A laser machine's welded bed stands on six levelling feet. This part joins each foot's plate to the bed's lowest tubes.

- Datum: the foot's axis, on top of the foot plate. The plate is 130 x 130 mm.
- The bed's underside is 43 mm above the plate. There a tube runs lengthwise, from 45 mm inboard to 75 mm outboard of the axis; a cross tube of the same height, 120 mm wide, joins it inboard, its middle up to 35 mm off the axis.
- An M20 levelling stud comes up through the plate and can stand 35 mm above it.
- Machine and load weigh 1,700 kg. The feet stand in two rows of three. Before levelling, three feet may carry it all, and the one alone on its side then takes half, 8.3 kN.
- Workshop floor, wet cleaning.
- 900 a year.

The stud needs free space in the middle, so the leg is a short piece of square tube standing round it. I take 70 x 70 x 5 in S235. It leaves 60 mm inside for the 20 mm stud, and 30 mm of foot plate all round for the weld.

Strength doesn't settle the wall: 8.3 kN on 1,240 mm² is 6.7 MPa. Five millimetres welds easily to a thick plate and to the bed's tubes.

Washing water settles the width. The inner wall of a 100 mm tube would lie just past the edge of the lengthwise tube and bear on the cross tube. Where that tube's middle is 35 mm off the axis, it would cover only 75 mm of the wall, and over the other 25 mm a gap of 3 to 4 mm would let water into the leg. The lengthwise tube's edges are rounded by 10 mm, so its flat begins 35 mm inboard of the axis. A 70 mm leg just stands on it all round, and a plain fillet weld round its top and foot seals it.

The lengthwise tube's 5 mm underside then carries the leg alone. The leg ends 35 mm short of the tube's outer side wall, which takes 8.3 x 40 / 110 = 3.0 kN. That bends the underside with 3.0 x 35 / 2 = 53 N m; the 70 mm of it beside the leg give way only at 103 N m.

The only operation is a square saw cut at 43 mm. There are no holes. The leg is painted with the frame, after welding.

The part in FreeCAD (millimetres):

```python
"""Leg. The origin is on the foot's axis at half the leg's height, 21.5 mm above the foot plate."""

import FreeCAD as App
import Part
from FreeCAD import Vector

LEG_TUBE = (70, 70, 5)  # width, depth, wall; a wider one would overhang the flat of the bed's lengthwise tube
LEG_L = 43


def oblong(w, h, length, radius):
    """A box centred on the origin, with its upright edges rounded."""
    box = Part.makeBox(w, h, length, Vector(-w / 2, -h / 2, -length / 2))
    upright = [e for e in box.Edges if e.BoundBox.ZLength > length / 2]
    return box.makeFillet(radius, upright)


def tube(size, length):
    """Hollow section with corners of twice its wall."""
    w, h, wall = size
    outer = oblong(w, h, length, 2 * wall)
    inner = oblong(w - 2 * wall, h - 2 * wall, length, wall)
    return outer.cut(inner)


result = tube(LEG_TUBE, LEG_L)
Part.show(result)
```
